One small bracket is to do two jobs in a printer.

First job, two per machine: it holds the lower eye of a door's gas spring under a 5 mm plate. The spring pushes with 100 N, mostly along the plate and square to the pivot; with the door open, 57 N of it pulls away from the plate. The eye is 10 mm wide and turns on a 6 mm shoulder screw with an M5 thread. Its centre is 24 mm from the plate. The plate has two M4 threaded holes, in line with the pivot, 21 and 33 mm to the side of the eye's middle. A light strip begins 43 mm from that middle.

Second job, also two per machine: it holds a filament tube's push-in coupling, with M5 thread, 24 mm off a wall that has two M4 holes at the same spacing.

Room air, no water. Total 1,600 a year.

An angle with one threaded hole does both jobs. It is laser-cut from 3 mm DC01 steel, bent once, tapped and zinc-plated.

The eye's face lies 5 mm from its middle, so the leg stands there. The holes in the foot are then 16 and 28 mm from the leg's face. A foot of 36 mm ends 2 mm short of the light strip.

The leg is 32 mm high and has an M5 thread at 24 mm, for either the shoulder screw or the coupling. On the spring a lock nut behind the leg backs up the short thread.

The spring's 100 N at 24 mm twists the foot with 2.4 N m. In a section of 20 x 3 mm that gives about 45 MPa of shear. The 57 N, 21 mm from the nearer screw, adds about 40 MPa of bending. Mild steel bears both well. The 4.5 mm foot holes leave a little room to line up the pivot.

The model, in FreeCAD:

```python
"""Strut bracket. The plate or wall lies at z = 0, and the leg points away from it along +z: on the spring that is downward. x = 0 is the leg's face on the eye's side, 5 from the eye's middle."""

import math
import FreeCAD as App
import Part
from FreeCAD import Vector

X = Vector(1, 0, 0)
Z = Vector(0, 0, 1)
CLEAR = {2.5: 2.9, 3: 3.4, 4: 4.5, 5: 5.5, 6: 6.6}
FOOT_HOLES = (16, 28)
STRUT_DROP = 24


def drill(shape, d, depth, out, *spots):
    """Holes from the face that looks along out."""
    for spot in spots:
        shape = shape.cut(Part.makeCylinder(d / 2, depth, Vector(*spot), out * -1))
    return shape


def angle(leg, foot, width, t):
    """A bent angle with its outer corner on the y axis: the foot runs along +x, and the leg rises toward +z."""
    r = 2 * t
    y = -width / 2

    def point(x, z):
        return Vector(x, y, z)

    def bend(radius):
        """The point halfway round the bend, whose two faces share one axis."""
        middle = r - radius * math.sqrt(0.5)
        return point(middle, middle)

    section = Part.Wire([
        Part.LineSegment(point(0, leg), point(0, r)).toShape(),
        Part.Arc(point(0, r), bend(r), point(r, 0)).toShape(),
        Part.LineSegment(point(r, 0), point(foot, 0)).toShape(),
        Part.LineSegment(point(foot, 0), point(foot, t)).toShape(),
        Part.LineSegment(point(foot, t), point(r, t)).toShape(),
        Part.Arc(point(r, t), bend(r - t), point(t, r)).toShape(),
        Part.LineSegment(point(t, r), point(t, leg)).toShape(),
        Part.LineSegment(point(t, leg), point(0, leg)).toShape(),
    ])
    return Part.Face(section).extrude(Vector(0, width, 0))


drop = STRUT_DROP
hole = CLEAR[4]

bracket = angle(drop + 8, 36, 20, 3)
bracket = drill(bracket, 5, 3, X * -1, (0, 0, drop))
bracket = drill(bracket, hole, 3, Z * -1, *[(x, 0, 0) for x in FOOT_HOLES])

result = bracket
Part.show(result)
```
